A rover's two-wheeled bogie swings ±30° on this part, which joins it to the knuckle at the end of the leg. The knuckle's inboard face is the datum.

- Outboard of it, the knuckle has a 15 mm bore, 31.5 mm long.
- Inboard, two bearings with a spacer between them form a stack 30 mm long with a 15 mm bore. Their inner rings are 19.2 mm across at the face.
- The stack must begin 2.5 mm from the datum, so that bogie and knuckle do not rub.
- The inner rings must be clamped endwise, and the knuckle held without play.
- In the worst case the wheels push up with 194 N, 96 mm outboard of the datum.
- The bogie has to come off for service, in sandy surroundings.
- Rovers built in a year take four.

Bending comes first. Where the pin enters the bearings, the wheels' push has a lever of 98.5 mm, or 19 N m. On a solid 15 mm pin that is 58 MPa (19,100 / 331), comfortable for stainless 303, which also stands damp sand.

A collar 2.5 mm long sets the gap between knuckle and bogie. It is 18.5 mm across, so it bears on the inner ring alone and stays off the seal.

Both ends are tapped M6, 12 mm deep, for a screw and a large washer. The pin stops 0.5 mm short of the stack's end and 0.3 mm short of the knuckle's. Each washer therefore pulls on the ring or the knuckle before it can touch the pin, and both are clamped against the collar. The knuckle's end is 0.02 mm under size, to slip in by hand. All of it is turned from bar.

CAD program (OpenSCAD, mm):

```openscad
// Bogie pin.

$fn = 96;
eps = 0.01;

lead_in = 0.5;
small_lead_in = 0.3;
bogie_y = 254.5;
leg_y = 287;
block_t = 30;
face_h = 1.5;
bogie_bearing_d = 15;  // F6902
collar_d = 18.5;
pin_gap = leg_y - bogie_y - block_t;
pin_from = -pin_gap - block_t + 0.5;
pin_to = block_t + face_h - 0.3;

tap_d = 6;
tap_pitch = 1;
tap_depth = 12;


// The turned piece; outer edges are chamfered.
module pin() {
    r_from = bogie_bearing_d / 2;
    r_collar = collar_d / 2;
    r_to = (bogie_bearing_d - 0.02) / 2;
    rotate_extrude()
        polygon([
            [0, pin_from],
            [r_from - lead_in, pin_from],
            [r_from, pin_from + lead_in],
            [r_from, -pin_gap],
            [r_collar - small_lead_in, -pin_gap],
            [r_collar, -pin_gap + small_lead_in],
            [r_collar, -small_lead_in],
            [r_collar - small_lead_in, 0],
            [r_to, 0],
            [r_to, pin_to - lead_in],
            [r_to - lead_in, pin_to],
            [0, pin_to]
        ]);
}


// A blind thread down from z = 0, with the drill's full depth and tip under it.
module blind_tap(d, pitch, depth) {
    core_d = d - pitch;
    core_depth = depth + 2 * pitch;
    rotate_extrude()
        polygon([
            [0, eps],
            [0, -core_depth - 0.3 * core_d],
            [core_d / 2, -core_depth],
            [core_d / 2, -depth],
            [d / 2, -depth],
            [d / 2, eps]
        ]);
}


difference() {
    pin();
    translate([0, 0, pin_to])
        blind_tap(tap_d, tap_pitch, tap_depth);
    translate([0, 0, pin_from])
        rotate([180, 0, 0])
            blind_tap(tap_d, tap_pitch, tap_depth);
}
```
